We need a carrier for a drone's slide-in battery. Measure in mm from the body's centre at floor level, x forward, z up.

The pack is 70 x 31 x 20.5 and weighs 95 g. It enters from the tail and ends up between x -40.7 and 29.3, on the centre line, its underside at z 50. It pushes onto a fixed plug, 13.7 long, 10.2 wide and 5.2 high, centred at y 6.5, z 53.8, with its rear end at x 24.3. A groove runs round the plug at x 35.5, 1.6 wide and 0.5 deep. A clamp closes over the plug at z 56.4, with 2 mm screws at (35.5, 14.5) and (35.5, -1.5).

Chassis posts at (±11, ±35) end at z 49 with 3.45 mm spigots. Canopy bosses, 5 mm across, come down on them to z 50. The hatch's prongs reach in beside the pack as far as x -30.8. Connectors below reach z 44. Beyond x ±20 the arms' roots come in to y ±20 on both sides, and a 3 mm light pipe stands upright at (32.5, -5), past the carrier's full height.

In a collision the pack pushes forward with 6 N, and staff plug and unplug it daily. Yearly need: 2,000.

The job is to guide the pack onto its plug and hold the plug against daily pushing and pulling. The loads are small, so a light PC-ABS moulding does it.

The floor is 1 mm thick, which is exactly the gap between posts and canopy bosses, so its ears are clamped there and need no screws of their own. Low sockets round the ears locate the bosses. Three windows in the floor save about 1 g.

The side walls are 7 mm high. They start at x -30.4, just clear of the hatch's prongs, and three pairs of guides leave the pack 0.25 mm a side. A 1.3 mm wall at x 29.3 stops the pack on both sides of the plug, so the collision load doesn't go through the contacts.

The plug lies in a cradle with 0.1 mm of play. Ribs 1.4 mm wide stand in its groove and take the push and pull. Two bosses beside them receive the clamp's screws.

The model, in FreeCAD:

```python
"""Battery tray."""

import math
import FreeCAD as App
import Part
from FreeCAD import Vector

SIDES = (1, -1)
DRAFT = 1
PILOT_D = 1.6
BOSS_D = 4.4
POST_D = 6.6
CASE_SCREWS = [(x * 11, y * 35) for x in SIDES for y in SIDES]
CASE_BOSS_D = 5
EAR_HOLE_D = 3.7
PACK = (70, 31, 20.5)
PACK_FROM = -40.7
TRAY_Z, TRAY_T, TRAY_HALF, TRAY_H, TRAY_WALL, TRAY_WALL_FROM = 49, 1, 19.3, 7, 1.1, -30.4
PACK_Z, PACK_TO = TRAY_Z + TRAY_T, PACK_FROM + PACK[0]
TRAY_WINDOWS, TRAY_WINDOW, GUIDES, PACK_PLAY, STOP_T, CRADLE_PLAY = (-26, 0, 20.5), (14, 26), (-22, 0, 22), 0.25, 1.3, 0.1
XT30 = (13.7, 10.2, 5.2)
XT30_Y = 6.5
XT30_Z = 53.8
XT30_IN = 5
XT30_PIN = 2
XT30_X, XT30_TOP = PACK_TO - XT30_IN, XT30_Z + XT30[2] / 2
WAIST_X = 35.5
WAIST_RIB = (1.4, 0.4)
CLAMP_SCREWS = [(WAIST_X, XT30_Y + s * 8) for s in SIDES]
PRONG_Y = PACK[1] / 2 + PACK_PLAY
UP = Vector(0, 0, 1)


def post(d, z0, z1, draft=DRAFT):
    """A round boss or core pin that is d across at its free end z1 and widens toward its root z0."""
    root = d / 2 + abs(z1 - z0) * math.tan(math.radians(draft))
    return Part.makeCone(root, d / 2, abs(z1 - z0), Vector(0, 0, z0), Vector(0, 0, z1 - z0))


def pilot(mouth, end):
    """A drafted core pin for a deep pilot hole."""
    return post(PILOT_D - 0.08, mouth, end, DRAFT * 0.6)


stop, plug_end, plug_side, plug_bottom = PACK_TO + STOP_T, XT30_X + XT30[0], XT30[1] / 2 + CRADLE_PLAY, XT30_TOP - XT30[2]
front, wall_y = plug_end + CRADLE_PLAY + TRAY_WALL, TRAY_HALF - TRAY_WALL


def span(x0, x1, y0, y1, z0, z1):
    return Part.makeBox(x1 - x0, y1 - y0, z1 - z0, Vector(x0, y0, z0))


def cone_side(centre, r0, r1, height, start, end):
    """The conical face that runs counterclockwise from direction start to direction end."""
    a0, a1 = [math.degrees(math.atan2(v.y, v.x)) for v in (start, end)]
    cone = Part.makeCone(r0, r1, height, centre, UP, (a1 - a0) % 360)
    cone.rotate(centre, UP, a0)
    return [f for f in cone.Faces if isinstance(f.Surface, Part.Cone)][0]


def drafted(outline, height):
    """A solid on the tray's floor whose sides lean in, with rounded inner corners.

    The outline runs counterclockwise and its outer corners are square.
    A point followed by a centre starts an arc about that centre.
    """
    inset = height * math.tan(math.radians(DRAFT / 2))
    points = [Vector(p[0], p[1], PACK_Z) for p in outline]
    edges = []  # start, end, centre, inward direction at the start and at the end
    for i, p in enumerate(outline):
        a, b = points[i], points[(i + 1) % len(points)]
        if len(p) > 2:
            centre = Vector(p[2][0], p[2][1], PACK_Z)
            edges.append((a, b, centre, (centre - a).normalize(), (centre - b).normalize()))
        else:
            inward = UP.cross(b - a).normalize()
            edges.append((a, b, None, inward, inward))

    sides, corners = [], []
    for i, (a, b, centre, n0, n1) in enumerate(edges):
        before, after = edges[i - 1][4], edges[(i + 1) % len(edges)][3]
        if centre is not None:
            r = (a - centre).Length
            sides.append(cone_side(centre, r, r - inset, height, n0 * -1, n1 * -1))
        else:
            top_a = a + UP * height + n0 * inset
            top_b = b + UP * height + n1 * inset
            if before.cross(n0).z > 0:
                top_a = top_a + before * inset
            if n1.cross(after).z > 0:
                top_b = top_b + after * inset
            sides.append(Part.Face(Part.makePolygon([a, b, top_b, top_a, a])))
        if n1.cross(after).z < 0:
            corners.append(cone_side(b, 0, inset, height, after, n1))

    ends = []
    for z, faces in ((PACK_Z, sides), (PACK_Z + height, sides + corners)):
        rim = [e for f in faces for e in f.Edges if all(abs(v.Z - z) < 1e-6 for v in e.Vertexes)]
        ends.append(Part.Face(Part.Wire(Part.sortEdges(rim)[0])))
    return Part.Solid(Part.Shell(sides + corners + ends))


# floor
tray = span(PACK_FROM, stop, -TRAY_HALF, TRAY_HALF, TRAY_Z, PACK_Z)
floor = [span(PACK_TO, front, CLAMP_SCREWS[1][1], TRAY_HALF, TRAY_Z, PACK_Z)]
ear_r = (POST_D + 1) / 2
for x, y in CASE_SCREWS:
    floor.append(Part.makeCylinder(ear_r, TRAY_T, Vector(x, y, TRAY_Z)))
    if y > 0:
        floor.append(span(x - ear_r, x + ear_r, -y, y, TRAY_Z, PACK_Z))
floor.append(Part.makeCylinder(BOSS_D / 2 + 0.3, TRAY_T, Vector(*CLAMP_SCREWS[1], TRAY_Z)))
tray = tray.multiFuse(floor).removeSplitter()
for x in TRAY_WINDOWS:
    window = span(x - TRAY_WINDOW[0] / 2, x + TRAY_WINDOW[0] / 2, -TRAY_WINDOW[1] / 2, TRAY_WINDOW[1] / 2, TRAY_Z - 1, PACK_Z + 1)
    upright = [e for e in window.Edges if abs(e.Vertexes[0].Z - e.Vertexes[1].Z) > 1]
    tray = tray.cut(window.makeFillet(3, upright))
for x, y in CASE_SCREWS:
    tray = tray.cut(Part.makeCylinder(EAR_HOLE_D / 2, TRAY_T + 2, Vector(x, y, TRAY_Z - 1)))

# side walls, with guides for the pack
parts = []
for s, end in zip(SIDES, (front, stop)):
    outline = [(TRAY_WALL_FROM, wall_y)]
    for x in GUIDES:
        x0, x1 = x - TRAY_WALL / 2, x + TRAY_WALL / 2
        outline += [(x0, wall_y), (x0, PRONG_Y), (x1, PRONG_Y), (x1, wall_y)]
    outline += [(end, wall_y), (end, TRAY_HALF), (TRAY_WALL_FROM, TRAY_HALF)]
    wall = drafted(outline, TRAY_H)
    if s < 0:
        wall = wall.mirror(Vector(0, 0, 0), Vector(0, 1, 0))
    parts.append(wall)

# the pack's stop, and the plug's cradle with its ribs and bosses, drawn outward from the plug's middle
boss = (WAIST_X, CLAMP_SCREWS[0][1] - XT30_Y)
rib, web, tie = WAIST_RIB[0] / 2, BOSS_D / 2 - 0.1, TRAY_WALL / 2
web_y = boss[1] - math.sqrt((BOSS_D / 2) ** 2 - web ** 2)
tie_y = boss[1] + math.sqrt((BOSS_D / 2) ** 2 - tie ** 2)
rib_y, cradle_y = XT30[1] / 2 - WAIST_RIB[1], plug_side + TRAY_WALL
for s in SIDES:
    side = TRAY_HALF - s * XT30_Y
    outline = [
        (PACK_TO, plug_side),
        (WAIST_X - rib, plug_side),
        (WAIST_X - rib, rib_y),
        (WAIST_X + rib, rib_y),
        (WAIST_X + rib, plug_side),
        (front, plug_side),
        (front, cradle_y),
        (WAIST_X + web, cradle_y),
        (WAIST_X + web, web_y, boss),
    ]
    if s > 0:
        outline += [
            (WAIST_X + tie, tie_y),
            (WAIST_X + tie, side),
            (WAIST_X - tie, side),
            (WAIST_X - tie, tie_y, boss),
        ]
    outline += [
        (WAIST_X - web, web_y),
        (WAIST_X - web, cradle_y),
        (stop, cradle_y),
        (stop, side),
        (PACK_TO, side),
    ]
    cradle = drafted(outline, XT30_TOP - PACK_Z)
    if s < 0:
        cradle = cradle.mirror(Vector(0, 0, 0), Vector(0, 1, 0))
    parts.append(cradle.translated(Vector(0, XT30_Y, 0)))

# sills under the plug, in its groove and behind it
for x0, x1, top in ((PACK_TO, stop, plug_bottom), (WAIST_X - WAIST_RIB[0] / 2, WAIST_X + WAIST_RIB[0] / 2, plug_bottom + WAIST_RIB[1]), (front - TRAY_WALL, front, XT30_Z - XT30_PIN)):
    parts.append(span(x0, x1, XT30_Y - plug_side - TRAY_WALL / 2, XT30_Y + plug_side + TRAY_WALL / 2, PACK_Z, top))
tray = tray.multiFuse(parts).removeSplitter()

for x, y in CLAMP_SCREWS:
    tray = tray.cut(pilot(XT30_TOP, TRAY_Z).translated(Vector(x, y, 0)))

# sockets for the canopy's bosses, tied to the walls
socket_h = 2.8
lean = socket_h * math.tan(math.radians(DRAFT / 2))
socket_r, bore_r = (POST_D + 0.7) / 2, CASE_BOSS_D / 2 + 0.2
sockets = []
for x, y in CASE_SCREWS:
    centre = (x, abs(y))
    root_y = abs(y) - math.sqrt(socket_r ** 2 - tie ** 2)
    socket = drafted([
        (x - tie, TRAY_HALF - 0.5),
        (x + tie, TRAY_HALF - 0.5),
        (x + tie, root_y, centre),
        (x - tie, root_y),
    ], socket_h)
    if y < 0:
        socket = socket.mirror(Vector(0, 0, 0), Vector(0, 1, 0))
    sockets.append(socket.cut(Part.makeCone(bore_r, bore_r + lean, socket_h, Vector(x, y, PACK_Z))))
tray = tray.multiFuse(sockets).removeSplitter()

result = tray
Part.show(result)
```
